Loose hoses on a pool robot would catch its wheels. Design a clip that ties one hose to any beam of the construction kit.

The beam offers holes at 8 mm pitch; friction pins join clip and beam, and want 4.9 mm holes with 6.2 mm counterbores 0.8 mm deep, in a layer 8 mm thick. Count from the hole nearest the hose. The hose is soft, 4 mm outside and 2 mm inside. It passes beyond that hole in the clip's own layer, at right angles both to the pins and to the row of holes, with its axis no more than 10 mm away. It must not slip under its own weight or a light tug, nor be pinched shut. Four such places exist on the one robot that we build each year.

Two pin holes, 8 mm apart, stop the clip from swinging as it would on one pin. Beyond them, a round eye holds the hose.

The eye's hole is 3.6 mm for a 4 mm hose. The hose is drawn through while stretched, then swells and grips along 7.8 mm. A squeeze of 0.4 mm leaves its 2 mm bore open. A closed eye needs no screw or snap, but the hose must be threaded before its end is fitted.

The eye's axis is 7 mm from the nearer pin hole. That leaves 7 − 1.8 − 2.45 = 2.75 mm between the two holes, and 2.1 mm of wall round the hose. The whole clip is 7.8 mm thick, so it fits the kit's layer. Sintered nylon is tough enough for pins that are pushed in and pulled out again.

The part in CadQuery (millimetres):

```python
"""Hose clip. Two pin holes, and an eye that grips a hose across the end."""

import cadquery as cq

PITCH = 8
BEAM = 7.8
HALF = BEAM / 2
HOLE, HOLE_LEAD_IN, COUNTERBORE, COUNTERBORE_DEPTH = 4.9, 0.3, 6.2, 0.8
SINTERED_HOLE = 4.85  # pin holes are drawn as sintered, and then drilled to the kit's size
HOSE_HOLE = 3.6
CLIP_REACH = 7


def pin_hole_cutter():
    land = HALF - COUNTERBORE_DEPTH
    side = [
        (SINTERED_HOLE / 2, land - HOLE_LEAD_IN),
        (HOLE / 2 + HOLE_LEAD_IN, land),
        (COUNTERBORE / 2, land),
        (COUNTERBORE / 2, HALF),
        (0, HALF),
    ]
    outline = side + [(r, -z) for r, z in reversed(side)]
    return cq.Workplane("XZ").polyline(outline).close().revolve(360, (0, 0), (0, 1))


def pin_holes(centres):
    """Kit pin holes, with a counterbore and a lead-in at both ends."""
    cutter = pin_hole_cutter().val()
    return cq.Workplane("XY").pushPoints(centres).eachpoint(lambda place: cutter.moved(place))


beam = cq.Workplane("XY").center(-PITCH / 2, 0).slot2D(PITCH + BEAM, BEAM).extrude(HALF, both=True)
block = cq.Workplane("XY").box(CLIP_REACH, BEAM, BEAM).translate((CLIP_REACH / 2, 0, 0))
eye = cq.Workplane("XZ").center(CLIP_REACH, 0).circle(HALF).extrude(HALF, both=True)
hose_hole = cq.Workplane("XZ").center(CLIP_REACH, 0).circle(HOSE_HOLE / 2).extrude(HALF, both=True)

result = (
    beam.union(block)
    .union(eye)
    .cut(hose_hole)
    .cut(pin_holes([(-PITCH, 0), (0, 0)]))
)
```
